This is the end wall of a five-level freezer rack, the one people pull on. Datums: rack underside, front plane and mid-length.

A wrap covers top, bottom and rear. Its inner faces are at heights 0.46 and 282.04 mm and depth 139.54 mm, and it ends 67.39 mm from mid-length. Four shelves, 0.46 mm thick, have their tops at 57.97, 114.10, 170.24 and 226.37 mm. Their 13 mm flanges hang down against the wall's inside, 68.39 mm from mid-length, from 7.5 to 137.5 mm deep. Each shelf has a 2.5 mm tab centred 4 mm deep, ending at 69 mm, and a rear tongue ending at 62.5 mm and reaching the wrap.

Two handle clips, 29 mm high by 10 mm, are welded outside at height 144 mm, depths 23.5 and 116.5 mm. Each pulls outward with 50 N. Boxes slide along the inside; gloves brush the front edge. Nothing but the handle and its clips may pass 71 mm. -90 °C to 121 °C, washed; 1,000 a year. The brake folds to one thickness inside.

The wall has to spread 100 N into shelves and wrap while staying smooth inside. I use 0.61 mm 304, laser cut and folded. It is 2.3 times as stiff in bending as the shelves' 0.46 mm sheet.

Top, bottom and rear flaps are 13 mm wide, enough for a spot weld 7.5 mm from the bend. The front edge hems outward, so boxes meet no step there. As a teardrop it stands 1.83 mm proud, reaching 70.8 mm from mid-length. Hem and rear flap stop 2.5 mm short of the ends, clear of the corner bends.

Four slots of 3 x 0.61 mm, covered from outside by the hem, take the shelf tabs. Four open slots, 7 mm deep in the rear flap, take the tongues. Together they set the shelf heights for welding.

The two shelves above and below the clips get five welds each and the others three, because the pull enters between those two.

The part in CadQuery (millimetres):

```python
"""Handle wall, lying with its outer face on z = 0 and +Z pointing out of the rack.

The rack's top lies toward -X and its front toward -Y. The origin is 141.25 above the rack's underside,
70 behind the front plane and 69 from mid-length.
"""

from math import cos, radians, sin
import cadquery as cq

DEPTH = 140
HEIGHT = 282.5  # of the rack: five mouths of 54.3 and the six hems of wrap and shelves, 1.84 each
SHELVES = 4
SHEET = 0.46  # shell and shelves, 26 gauge
WALL_SHEET = 0.61  # end walls, 24 gauge, for the handle's pull
BEND_R = 1
CORNER_R = 1
FLAP = 13  # top and bottom flaps of an end wall
REAR_FLAP = 13
WALL_NOTCH = 2.5  # from the ends of a wall to its hem and its rear flap
RAMP = 15
HEM_GAP = 0.05  # springback at the cut edge
WALL_R = BEND_R + WALL_SHEET
HEM_H = 4 * SHEET
SLOPE = radians(RAMP)
FRONT, REAR = -DEPTH / 2, DEPTH / 2
FLAP_FRONT, FLAP_BACK = FRONT + 7.5, REAR - 2.5  # flaps and flanges end clear of the hems and bends
WALL_H = HEIGHT - 2 * SHEET
PITCH = (HEIGHT - HEM_H) / (SHELVES + 1)
SHELF_Z = [HEIGHT - PITCH * n for n in range(SHELVES, 0, -1)]
SLOT_W = SHEET + 0.15
TAB_W = 2.5
TAB_Y = FRONT + 4
TAB_SLOT = TAB_W + 0.5
TONGUE_SLOT = 7
SPOT_D = 3
SPOT_DEPTH = 0.1
SPOT_IN = 7.5  # from the outside of a bend, room for an electrode cap of 13
SPOT_Y = (-57, 0, 57)  # the same room beside the hems
PULL_SPOT_Y = (-38, 38)  # second welds that share the pull, on the shelves above and below the handle
FAR_SPOTS = [(y, z - SPOT_IN) for z in SHELF_Z for y in SPOT_Y]
HANDLE_SPOTS = FAR_SPOTS + [(y, z - SPOT_IN) for z in SHELF_Z[1:3] for y in PULL_SPOT_Y]


def on_wall(places, up):
    """Places (y, z) of the rack, on an end wall whose top lies toward up (1 or -1) along its own x."""
    return [(up * (z - HEIGHT / 2), y) for y, z in places]


def wall_slots(up):
    """Middles of the slots for the shelves' tabs; the slots of the rear flap lie level with them."""
    return on_wall([(TAB_Y, z - SHEET / 2) for z in SHELF_Z], up)


def channel(length, leg, t):
    """A web under z = 0 with both ends bent down."""
    section = cq.Workplane("XZ", origin=(0, FLAP_BACK, 0))
    width = FLAP_BACK - FLAP_FRONT
    inside = (
        section.center(0, -t - leg / 2)
        .rect(length - 2 * t, leg)
        .extrude(width)
        .edges("|Y and >Z")
        .fillet(BEND_R)
    )
    return (
        section.center(0, -leg / 2)
        .rect(length, leg)
        .extrude(width)
        .edges("|Y and >Z")
        .fillet(BEND_R + t)
        .cut(inside)
        .edges("|X and <Z")
        .fillet(CORNER_R)
    )


def hem(length, t):
    """The front edge of a web under z = 0, folded outward into a teardrop."""
    start = FRONT + 2 * t
    r = 1.5 * t
    ramp = (t + t * cos(SLOPE) - HEM_GAP) / sin(SLOPE)
    bend_end = (start + t + r * sin(SLOPE), t + r * cos(SLOPE))
    path = (
        cq.Workplane("YZ")
        .moveTo(FLAP_FRONT, -t / 2)
        .lineTo(start, -t / 2)
        .threePointArc((start - r, t), (start, t + r))
        .lineTo(start + t, t + r)
        .threePointArc(
            (start + t + r * sin(SLOPE / 2), t + r * cos(SLOPE / 2)), bend_end
        )
        .lineTo(bend_end[0] + ramp * cos(SLOPE), bend_end[1] - ramp * sin(SLOPE))
        .wire()
    )
    return cq.Workplane("XZ", origin=(0, FLAP_FRONT, -t / 2)).rect(length, t).sweep(path)


spots = HANDLE_SPOTS
up = -1

edge = WALL_H - 2 * WALL_NOTCH
flap_y = REAR - SHEET - REAR_FLAP / 2
flap_inside = (
    cq.Workplane("XY", origin=(0, flap_y - WALL_SHEET, -REAR_FLAP / 2 - WALL_SHEET))
    .box(edge, REAR_FLAP, REAR_FLAP)
    .edges("|X and >Z and >Y")
    .fillet(BEND_R)
)
rear_flap = (
    cq.Workplane("XY", origin=(0, flap_y, -REAR_FLAP / 2))
    .box(edge, REAR_FLAP, REAR_FLAP)
    .edges("|X and >Z and >Y")
    .fillet(WALL_R)
    .cut(flap_inside)
)

tab_slots = (
    cq.Workplane("XY")
    .pushPoints(wall_slots(up))
    .rect(SLOT_W, TAB_SLOT)
    .extrude(-WALL_SHEET)
)
tongue_slots = (
    cq.Workplane("XZ", origin=(0, REAR - SHEET, 0))
    .pushPoints([(x, -REAR_FLAP) for x, _ in wall_slots(up)])
    .rect(SLOT_W, 2 * TONGUE_SLOT)
    .extrude(WALL_SHEET)
)
shelf_spots = (
    cq.Workplane("XY")
    .pushPoints(on_wall(spots, up))
    .circle(SPOT_D / 2)
    .extrude(-SPOT_DEPTH)
)
end_spots = (
    cq.Workplane("YZ", origin=(WALL_H / 2 - WALL_SHEET, 0, 0))
    .pushPoints([(y, -SPOT_IN) for y in SPOT_Y])
    .circle(SPOT_D / 2)
    .extrude(SPOT_DEPTH)
)

wall = (
    rear_flap.union(channel(WALL_H, FLAP, WALL_SHEET))
    .union(hem(edge, WALL_SHEET))
    .cut(tab_slots)
    .cut(tongue_slots)
    .cut(shelf_spots)
    .cut(end_spots)
    .cut(end_spots.mirror("YZ"))
)

result = wall
```
